The intermediate shaft of a two-stage wheel gearbox. All positions run along the shaft from the outer face of the first bearing.

- Bearings 6202 (15 x 35 x 11) at 0 to 11 and 57 to 68. Their outer rings slide in the housing.
- A 78-tooth gear of module 1.25, bore 17, sits at 37 to 55 and brings the torque in. A 2 mm shim lies between it and the second bearing.
- The shaft drives a 73-tooth gear of module 1.5, profile shift -0.3, at 15 to 35. Centre distance 66 mm, ratio 73:15.

Torque is 9 N m continuous and 25 N m peak in both directions, at about 1,000 rpm. It runs in fluid grease. Quantity: 400 a year.

A 15-tooth pinion of module 1.5 has a root of only 19.7 mm, too little to bore out for a 17 mm shaft. So pinion and shaft are one piece of 16MnCr5: turned, hobbed, case hardened, then ground on its three seats in one holding.

The pinion's shift of +0.3 balances the wheel's -0.3, keeps the 66 mm centres and avoids undercut. Its teeth run from 13 to 37, 2 mm beyond the mating gear on each side. The collar beside them is 19 mm, under the root, so the hob runs out freely.

The 78-tooth gear butts against the pinion's end. Its seat is 17.025 mm for a shrink fit, backed by a 5 x 5 x 14 key. The seat ends 0.5 mm inside the gear, so the shim bears on the gear and not on the shaft.

At 25 N m the pinion's teeth push 2.4 kN, and those of the 78-tooth gear, which is driven from the side opposite the 73-tooth gear, 0.55 kN. Between bearings 57 mm apart that bends the pinion's root with 33 N m: 44 MPa. The 17 mm seat is thinner and bears more: at the pinion's end 25 N m bend it with 51 MPa, and the torque adds 26 MPa of shear, together 68 MPa. Even trebled for the notches at step and key seat, that is some 200 MPa. The bending reverses with each turn, so fatigue sets the limit: about half the core's tensile strength of some 800 MPa, thus 400 MPa, twice what the seat bears.

The part in CadQuery (millimetres):

```python
"""Lay shaft, along z. The outer face of the first bearing, from which positions are counted, lies at z = 42."""

import math
import cadquery as cq

SLOW_MODULE, SLOW_TEETH, SLOW_SHIFT = 1.5, (15, 73), 0.3
BACKLASH = 0.06  # taken off each tooth
LAY_BEARING_Z = 42
SMALL_TIGHT = 0.01
SMALL_SHRINK = 0.025
LAY_SHAFT = (LAY_BEARING_Z + 0.5, (15 + SMALL_TIGHT, 53), (19, 55), (SLOW_MODULE * (SLOW_TEETH[0] + 2 + 2 * SLOW_SHIFT), 79), (17 + SMALL_SHRINK, 96.5), (15 + SMALL_TIGHT, 109.5))
LAY_KEY = (5, 5, 14, 17, 88)
KEY_SEAT = {5: 3, 6: 3.5, 8: 4, 10: 5}


def polar(r, angle):
    return r * math.cos(math.radians(angle)), r * math.sin(math.radians(angle))


def turned(steps, chamfered, edge=0.5):
    """A turned piece; chamfered names the end faces of each step whose rims are chamfered."""
    body, start = cq.Workplane("XY"), steps[0]
    for (d, end), ends in zip(steps[1:], chamfered):
        step = cq.Workplane("XY", origin=(0, 0, start)).circle(d / 2).extrude(end - start)
        if ends:
            step = step.faces(ends).edges().chamfer(edge)
        body, start = body.union(step), end
    return body


def tooth_gaps(module, teeth, z, width, shift=0):
    """The gaps of an involute spur gear of 20 degrees, with a tooth on +x."""
    pressure, pitch = math.radians(20), module * teeth / 2
    base, root, tip = pitch * math.cos(pressure), pitch + module * (shift - 1.25), pitch + module * (shift + 1.1)
    half_tooth = (math.pi / 2 + 2 * shift * math.tan(pressure) - BACKLASH / module) / teeth + math.tan(pressure) - pressure

    def flank(r, side):
        roll = math.acos(min(base / r, 1))
        return polar(r, side * math.degrees(math.pi / teeth - half_tooth + math.tan(roll) - roll))

    middle = (base + tip) / 2
    gap = (
        cq.Workplane("XY", origin=(0, 0, z))
        .moveTo(*flank(root, 1))
        .lineTo(*flank(base, 1))
        .threePointArc(flank(middle, 1), flank(tip, 1))
        .lineTo(tip + module, 0)
        .lineTo(*flank(tip, -1))
        .threePointArc(flank(middle, -1), flank(base, -1))
        .lineTo(*flank(root, -1))
        .close()
        .extrude(width)
        .val()
    )
    return cq.Workplane("XY").polarArray(0, 180 / teeth, 360, teeth).eachpoint(lambda loc: gap.moved(loc))


def key_seat(key):
    """The cutter for a key's seat, on the +x side of the shaft."""
    w, h, length, shaft, z = key
    return (
        cq.Workplane("YZ", origin=(shaft / 2 - KEY_SEAT[w], 0, z))
        .slot2D(length, w, 90)
        .extrude(h + 1)
    )


z0, z1 = LAY_SHAFT[2][1], LAY_SHAFT[3][1]
result = (
    turned(LAY_SHAFT, ("<Z", "<Z", "<Z or >Z", None, ">Z"))
    .cut(tooth_gaps(SLOW_MODULE, SLOW_TEETH[0], z0, z1 - z0, SLOW_SHIFT))
    .cut(key_seat(LAY_KEY))
)
```
